- Closes the bottom of an air-operated intake valve, seats its return spring and stops its piston.
- Datum: the valve body's lower face, on the piston's axis; z up into the body.
- Body: aluminium, threaded M30 x 1.5 for 9 mm from the face. A copper ring 30 x 36 x 2 seals against the face.
- Spring: 22.5 outside, 17.5 inside. Its upper end is at z 32, and it must be 35 long with the valve shut.
- The piston's foot, 16 in diameter, ends at z 7 when shut and must travel 10 down, inside the spring, to a firm stop.
- Full pilot pressure pushes down with 395 N, at every load cycle.
- Below the face is a 60 mm round air passage, free for 30 mm.
- Damp intake air with oil mist; 400 a year.

Spring and piston ask for the same thing: a floor at z -3. It gives the spring its 35 mm and stops the foot after 10 mm. So the plug is a threaded cup with one flat floor for both.

I turn it from hexagon bar in C360 brass, which cuts cleanly and doesn't rust in damp air. The 36 mm hexagon is 8 mm high and takes a common spanner. Its shoulder at z -2 clamps the copper ring.

The pocket is 24 mm wide, 0.75 mm clear of the spring all round. That leaves 1.9 mm of wall at the thread relief, or 152 mm². The full 395 N makes only 2.6 MPa there. Tightening loads that wall far more: 60 N m, at a friction factor of 0.2, pulls with 10 kN, or 66 MPa. C360 bar of this size may yield at about 140 MPa, so the drawing must limit the torque to 60 N m. Under the floor 7 mm of metal remains to take the piston's knocks.

CAD program (build123d, mm):

```python
"""Intake plug."""

import math
from collections import namedtuple
from build123d import *

DOWN = (0, 0, -1)
HOME = Location()
CUT = Mode.SUBTRACT
DRILL_POINT = 140
INTAKE_SPRING_Z = -3
VALVE_THREAD = (30, 1.5)


def polar(radius, degrees):
    return radius * math.cos(math.radians(degrees)), radius * math.sin(math.radians(degrees))


def rounded_path(points, radii, closed=False):
    """Lines from point to point, with an arc at each corner that has a radius."""
    points, corners = [Vector(p) for p in points], []
    for k, (p, radius) in enumerate(zip(points, radii)):
        if not radius:
            corners.append((p, None, p))
            continue
        back, on = (points[k - 1] - p).normalized(), (points[(k + 1) % len(points)] - p).normalized()
        half = math.acos(back.dot(on)) / 2
        leg = radius / math.tan(half)
        corners.append((p + back * leg, p + (back + on).normalized() * (radius / math.sin(half) - radius), p + on * leg))
    edges = []
    for k, (start, middle, end) in enumerate(corners):
        if middle is not None:
            edges.append(Edge.make_three_point_arc(start, middle, end))
        following = corners[(k + 1) % len(corners)][0]
        if (closed or k < len(corners) - 1) and (following - end).length > 1e-6:
            edges.append(Edge.make_line(end, following))
    return edges


def outline(points):
    """A closed outline in XY from (x, y) or (x, y, corner radius)."""
    return Wire(rounded_path([p[:2] for p in points], [p[2] if len(p) > 2 else 0 for p in points], closed=True))


def revolved(profile, mode=Mode.ADD, place=HOME):
    """Revolves a closed profile of (r, z) or (r, z, corner radius) about z."""
    add(place * Solid.revolve(Plane.XZ * Face(outline(profile)), 360, Axis.Z), mode=mode)


def hexagon(flats, z0, z1, place=HOME):
    """A hexagon with its corners chamfered at 30 degrees."""
    corner, drop = flats / math.sqrt(3), 0.06 * flats
    bar = Pos(0, 0, z0) * Solid.extrude(Face(outline([polar(corner, 60 * k) for k in range(6)])), (0, 0, z1 - z0))
    cones = [(0, z0), (0.48 * flats, z0), (0.585 * flats, z0 + drop), (0.585 * flats, z1 - drop), (0.48 * flats, z1), (0, z1)]
    add(place * (bar & Solid.revolve(Plane.XZ * Face(outline(cones)), 360, Axis.Z)).solid())


def threaded_end(size, tip, shoulder):
    """The points of a turned thread from its chamfer to the end of its relief, which is two pitches wide (DIN 76)."""
    r, pitch, sign = size[0] / 2, size[1], math.copysign(1, shoulder - tip)
    root, relief = r - 0.75 * pitch, shoulder - 2 * pitch * sign
    return [(root, tip), (r, tip + 0.75 * pitch * sign), (r, relief), (root, relief), (root, shoulder)]


Hole = namedtuple("Hole", "mouths along d depth end finish size length", defaults=(None, None, 0))


def drilled(d, depth, mouths, along, end="point"):
    """Holes at full diameter to a depth; they end in the drill's "point", "flat" or "through"."""
    return Hole([Vector(m) for m in mouths], Vector(along), d, depth, end)


def level(z, centres=((0, 0),)):
    return [(x, y, z) for x, y in centres]


def drill(table):
    for hole in table:
        r, point = hole.d / 2, hole.d / 2 / math.tan(math.radians(DRILL_POINT / 2)) * (hole.end == "point")
        wall = [(hole.size[0] / 2, 0), (hole.size[0] / 2, hole.length)] if hole.finish else []
        wall += [(r, hole.length), (r, hole.depth)] * (hole.depth > hole.length)
        cutter = Solid.revolve(Plane.XZ * Face(outline([(0, 0), *wall, (0, hole.depth + point)])), 360, Axis.Z)
        add([Plane(mouth, z_dir=hole.along).location * cutter for mouth in hole.mouths], mode=CUT)


PLUG_THREAD = VALVE_THREAD, 8, -2  # size, tip, shoulder
SPRING_POCKET = [drilled(24, PLUG_THREAD[1] - INTAKE_SPRING_Z, level(PLUG_THREAD[1]), DOWN, "flat")]

_, tip, shoulder = PLUG_THREAD
with BuildPart() as plug:
    hexagon(36, shoulder - 8, shoulder)
    revolved([(0, tip), *threaded_end(*PLUG_THREAD), (0, shoulder)])
    drill(SPRING_POCKET)

result = plug.part
```
